We need 300 a year of the plate that closes the top of a robot's chassis, inside covers that leave a 407 mm square with rounded corners. From its centre, with y forward, it rests on M6 posts at (±120, ±165) and guide rods at (±151, ±45), round each of which a wheel spring pushes up with as much as 97 N. On the plate, over the posts, stand 16 mm spacers that carry the robot's upper part; their M6 screws go down through the plate into the posts. The covers are bolted down from above with M4 at (±193, ±90), (±90, ±193) and (±193, −50), when nobody can reach underneath; below hang a computer with M4 threads at (±58, −62) and (±58, −138), and a scanner's bracket with M4 screws from below at (±46, 104) and (±46, 136). The scanner's 56 mm square body rises through at (0, 120), and two cable bundles in 25 mm grommets for 3 mm sheet pass at (±100, −140).

Everything here is a hole in a flat sheet, so it is laser cut from 3 mm mild steel and powder coated. The grommets fix the 3 mm.

Thickness isn't set by the springs. Each pushes up right round a rod whose screw pulls the plate down at the same spot, so 97 N bends it hardly at all. What stands above the posts goes straight down into them.

At 400 mm square, with corners of 55 mm radius, it clears the covers by 3.5 mm. The ten cover bolts and the four bracket screws get pressed-in nuts, in 5.4 mm holes masked from the paint, so that nobody has to hold a nut behind them. The outermost keep 4.3 mm of metal to the edge. The computer brings its own threads, so it needs only 4.5 mm clearance holes. Posts and rods get 6.6 mm. The scanner's opening is 62 mm square, 3 mm clear all round.

The model, in FreeCAD:

```python
"""Top plate."""

import FreeCAD as App
import Part
from FreeCAD import Vector

SIDES = (-1, 1)


def corners(x, y, centre=(0, 0)):
    return [(centre[0] + i * x, centre[1] + j * y) for j in SIDES for i in SIDES]


PLATE = 3  # frame plates
CLEAR = {3: 3.4, 3.5: 3.9, 4: 4.5, 6: 6.6}
CLINCH = {4: (5.4, 7.9, 2), 6: (8.7, 11, 4)}  # self-clinching nut: hole, body, height
BASE_W, BASE_R = 500, 105
CORNER_AT = BASE_W / 2 - BASE_R  # the plate's corners share their centres with those of the robot's 500 mm base
COVER_Y = -70  # seams in the sides: the rear cover draws off to the rear for fuses and plugs, the shell to the front for the battery
LOWER_SCREWS = corners(193, 90) + corners(90, 193) + [(side * 193, COVER_Y + 20) for side in SIDES]
TOP_PLATE_W = 400
POSTS = corners(120, 165)
HARNESS = [(-100, -140), (100, -140)]
GROMMET_D = 25
ROD_X = 151
ROD_Y = 45
RODS = corners(ROD_X, ROD_Y)
COMPUTER_Y = -100
COMPUTER_SCREWS = corners(58, 38, (0, COMPUTER_Y))
LIDAR_Y = 120
LIDAR_OPENING = 62
HANGER_SCREWS = corners(46, 16, (0, LIDAR_Y))


def rounded_block(width, radius, y=0):
    """Square block as thick as the plate, its upright edges rounded."""
    block = Part.makeBox(width, width, PLATE, Vector(-width / 2, y - width / 2, 0))
    upright = [e for e in block.Edges if e.BoundBox.ZLength > PLATE / 2]
    return block.makeFillet(radius, upright)


def square(width):
    """Square of that width, its corners rounded about those shared centres."""
    return rounded_block(width, width / 2 - CORNER_AT)


def bores(places, d, z=0, depth=20):
    """Upright holes through a plate that lies at z."""
    return [Part.makeCylinder(d / 2, depth, Vector(x, y, z - depth / 2)) for x, y in places]


def plate(width, holes):
    sheet = square(width)
    for places, d in holes:
        sheet = sheet.cut(bores(places, d))
    return sheet


top = plate(TOP_PLATE_W, [(POSTS + RODS, CLEAR[6]), (LOWER_SCREWS + HANGER_SCREWS, CLINCH[4][0]), (COMPUTER_SCREWS, CLEAR[4]), (HARNESS, GROMMET_D)])
top = top.cut(rounded_block(LIDAR_OPENING, 6, LIDAR_Y))

result = top
Part.show(result)
```
